In the dome of an inspection ROV a two-board camera, 38 mm square, is held to a tilting plate behind it. This part goes on the front and holds the boards there. Its datum is the front board's face, which has four 2.4 mm holes on a 34 mm square; 2.2 mm tapping screws come through them from behind and stand 5.4 mm proud. On the board sits a lens holder, 17 mm square and 5 mm high, with a lens barrel up to 14 mm across that must pass through. The dome's inside is a sphere of 55 mm radius, centred 30.6 mm behind the datum; the tilt axis lies 24.6 mm behind it. The moving camera should stay light, about 40 g in all. Dry air; 20 a year.

The frame works as one large nut for the four screws. Four 5 mm posts stand on the board's corners, with 1.9 mm pilot holes for the tapping screws. They are 7 mm tall, so the 5.4 mm of thread fits and the plate above clears the lens holder by 2 mm.

The plate is 2.4 mm thick and 40 mm square, and ties the posts together. An 18 mm hole passes the 14 mm barrel with 2 mm all round. Two sides are cut back by 5 mm.

With the camera level, its front corners lie 40 mm ahead of the dome's centre and 20 mm out each way, which is 49 mm from the centre. Tilted by 30° they come to 50 mm, so 5 mm remain to the dome.

I print it in PETG, face down with the posts upright. The plate lies flat on the bed and nothing needs support.

CAD program (CadQuery, mm):

```python
"""Camera frame."""

import cadquery as cq

PILOT = {2.2: 1.9, 2.9: 2.5}  # for tapping screws in plastics
CAMERA_PITCH = 34
CAMERA_LENS_D = 14
FRAME_POST, FRAME_T = 7, 2.4

plate = (
    cq.Workplane("XY", origin=(0, 0, FRAME_POST))
    .rect(CAMERA_PITCH + 6, CAMERA_PITCH + 6)
    .extrude(FRAME_T)
    .edges("|Z")
    .fillet(2.5)
    .faces(">Z")
    .workplane()
    .hole(CAMERA_LENS_D + 4)
    .pushPoints([(0, CAMERA_PITCH / 2 + 3), (0, -CAMERA_PITCH / 2 - 3)])
    .slot2D(CAMERA_PITCH - 8, 10)
    .cutThruAll()
)
posts = (
    cq.Workplane("XY")
    .rarray(CAMERA_PITCH, CAMERA_PITCH, 2, 2)
    .circle(5 / 2)
    .extrude(FRAME_POST)
    .rarray(CAMERA_PITCH, CAMERA_PITCH, 2, 2)
    .circle(PILOT[2.2] / 2)
    .cutBlind(FRAME_POST)
)

result = plate.union(posts)
```
